The face of our toy robot needs a crossbar between two brackets whose inner faces are 24.2 mm apart. It holds the brackets together and carries two eyes.

Measure from the bar's middle. On the bar's axis each bracket has a 4.9 mm hole, 7.8 mm deep, counterbored 6.2 by 0.8 on both faces. The bar must hold there without spinning freely, and a child must be able to pull it out again.

The eyes sit on snap pins that enter from the front, 8 mm to each side of the middle. Those pins need a hole of 4.9 mm through 7.8 mm, with the same counterbores. The bar's front face should lie just under 4 mm ahead of its axis.

A battery box starts 4.2 mm above the axis. The bar carries only the eyes and what a hand does to them. Indoor use, 30,000 a year.

Loose pins at the ends would be two more pieces to count and lose, so I mould them on. The body is a three-hole beam, 7.4 mm high and 7.8 mm deep, with its outer holes at the eyes. A split pin continues it at each end.

The pin's lips are 5.5 mm across and must pass a 4.9 mm hole, so each half bends inward by 0.3 mm. Over 5.3 mm from the root of the slot that strains it by about 3 %. Acetal takes this again and again; ABS would whiten and crack. That settles the material for the whole piece.

Four small ridges on each shank measure 4.98 mm across. They rub in the hole and keep the bar from spinning.

The pins are bored 3.1 mm, which leaves a wall of 0.8 mm that can spring. Side cores in the mould form the bores.

CAD program (build123d, mm):

```python
"""Eye carrier. Three-hole beam with a friction pin at each end."""

import math
from itertools import combinations
from build123d import *

PITCH = 8
BEAM_W = 7.4
BEAM_T = 7.8
HOLE = 4.9
CBORE = 6.2
CBORE_H = 0.8
TUBE = 7.2  # the wall round a pin hole, between the pockets
POCKET_W = 5.2
POCKET_W_BENT = 4.6
POCKET_H = 3.0
AXLE = 4.8
ARM = 1.8
AXLE_LEAD = 1.2
CLUTCH = 0.08  # interference of the fits that a hand makes and parts; it asks for brick moulds, which hold each size to 0.02
GRIP = 0.04  # interference of the stiffer and the smaller fits
PLAY = 0.2  # clearance of the system's running fits
STEP = PLAY / 2  # end play, and the clearance of pieces that only locate each other
PIN = HOLE - PLAY
PIN_BORE = 3.1
COLLAR = 5.9
LIP = 5.5
LIP_H = 0.5  # from the crest to the tip
LIP_LEAD, LIP_RELEASE = 35, 45  # ramps for going in and for coming out
PIN_SLOT = 1.3
PIN_SLOT_L = 5.8
RIDGE = 0.8
RIDGE_L = 4.8
DRAFT = 1
DRAFT_FINE = 0.6  # in bores and on deep cores
LAYER_END = PITCH - PLAY / 2
TAPER = math.tan(math.radians(DRAFT_FINE))
SIDES = (1, -1)
BOTH_FACES = [Pos(0, 0, BEAM_T / 2), Pos(0, 0, -BEAM_T / 2) * Rot(180, 0, 0)]


def slab(x, y, z, mode=Mode.ADD):
    """A block between two values on each axis."""
    with Locations((sum(x) / 2, sum(y) / 2, sum(z) / 2)):
        return Box(abs(x[1] - x[0]), abs(y[1] - y[0]), abs(z[1] - z[0]), mode=mode)


def about(middle, size):
    return middle - size / 2, middle + size / 2


def cross(arm, across):
    """Section of the system's cross axle, or of a hole for it."""
    with BuildSketch() as section:
        Rectangle(2 * across, arm)
        Rectangle(arm, 2 * across)
        Circle(across / 2, mode=Mode.INTERSECT)
    return section.sketch


def cross_room():
    """The room of a cross hole through a beam: its middle grips lightly all round and leaves the frame no play; it widens toward both mouths."""
    land = cross(ARM - GRIP / 2, AXLE - GRIP)
    with BuildPart() as room:
        extrude(land, BEAM_T / 2 - AXLE_LEAD, both=True)
        for s in SIDES:
            extrude(Plane.XY.offset(s * (BEAM_T / 2 - AXLE_LEAD)) * land, AXLE_LEAD, dir=(0, 0, s), taper=-3 * DRAFT)
    return room.part


def pin_hole(length=BEAM_T, plain=()):
    """The room of a pin hole along z, drafted from the middle and counterbored but for the plain ends."""
    seat, mouth = length / 2 - CBORE_H, length / 2 + PLAY
    bored = [(HOLE / 2 + TAPER * seat, seat), (CBORE / 2 - 2 * TAPER, seat), (CBORE / 2, mouth), (0, mouth)]
    upper, lower = ([(HOLE / 2 + TAPER * mouth, mouth), (0, mouth)] if s in plain else bored for s in SIDES)
    with BuildPart() as room:
        with BuildSketch(Plane.XZ):
            Polygon(*[(r, -z) for r, z in lower[::-1]], (HOLE / 2, 0), *upper, align=None)
        revolve(axis=Axis.Z)
    return room.part


def pin_holes(places):
    room = pin_hole()
    with Locations(*places):
        add(room, mode=Mode.SUBTRACT)


def row(count, start=(0, 0)):
    return [(start[0] + PITCH * n, start[1]) for n in range(count)]


def beam(arms, holes, crosses=()):
    """Arms with round ends, their pin holes and cross holes, and a pocket in both faces between neighbours."""
    with BuildPart() as part:
        with BuildSketch():
            for a, b in arms:
                SlotCenterPoint((Vector(a) + Vector(b)) / 2, b, BEAM_W)
        extrude(amount=BEAM_T / 2, both=True, taper=DRAFT)
        with BuildSketch() as pocket:
            Rectangle(PITCH, POCKET_W if len(arms) == 1 else POCKET_W_BENT)
            with GridLocations(PITCH, 0, 2, 1):
                Circle(TUBE / 2, mode=Mode.SUBTRACT)
        core = extrude(pocket.sketch, -POCKET_H, taper=DRAFT, mode=Mode.PRIVATE)
        pairs = [(Vector(a), Vector(b)) for a, b in combinations([*holes, *crosses], 2) if math.dist(a, b) == PITCH]
        with Locations(*[Pos((a + b) / 2) * Rot(0, 0, 90 * (a.X == b.X)) for a, b in pairs]):
            with Locations(*BOTH_FACES):
                add(core, mode=Mode.SUBTRACT)
        pin_holes(holes)
        for place in crosses:
            add(Pos(place) * cross_room(), mode=Mode.SUBTRACT)
    return part.part


def straight_beam(count):
    holes = row(count)
    return beam([(holes[0], holes[-1])], holes)


def pin_end(ridged):
    """One layer of a snap pin along +x: half the collar, shank, slotted end and lips. Ridges make it grip."""
    with BuildPart() as part:
        with BuildSketch(Plane.YZ):
            Circle(COLLAR / 2)
        extrude(amount=CBORE_H)
        crest = LAYER_END - LIP_H
        root = crest - (LIP - PIN) / 2 / math.tan(math.radians(LIP_RELEASE))
        with BuildSketch(Plane.YZ):
            Circle(PIN / 2)
        extrude(amount=root)
        with BuildPart():
            with BuildSketch():
                tip = LIP / 2 - LIP_H * math.tan(math.radians(LIP_LEAD))
                Polygon((root, 0), (LAYER_END, 0), (LAYER_END, tip), (crest, LIP / 2), (root, PIN / 2), align=None)
            revolve(axis=Axis.X)
            with BuildSketch(Plane.YZ):
                SlotOverall(LIP + STEP, PIN - STEP)
            extrude(amount=PITCH, mode=Mode.INTERSECT)
        if ridged:
            with BuildSketch(Plane.YZ.offset(CBORE_H)):
                with PolarLocations((HOLE + CLUTCH - RIDGE) / 2, 4, 45):
                    Circle(RIDGE / 2)
            extrude(amount=RIDGE_L)
        Cylinder(PIN_BORE / 2, 2 * PITCH, rotation=(0, 90, 0), mode=Mode.SUBTRACT)
        slab((LAYER_END - PIN_SLOT_L, PITCH), about(0, PIN_SLOT), about(0, PITCH), Mode.SUBTRACT)
    return part.part


with BuildPart() as part:
    with Locations((-PITCH, 0)):
        add(straight_beam(3))
    for s in SIDES:
        with BuildSketch(Plane.YZ.offset(s * 1.5 * PITCH)):
            Circle(COLLAR / 2)
        extrude(amount=-s * (PITCH - HOLE / 2) / 2)
    with PolarLocations(1.5 * PITCH, 2):
        add(pin_end(True))
    pin_holes([(-PITCH, 0), (PITCH, 0)])

result = part.part
```
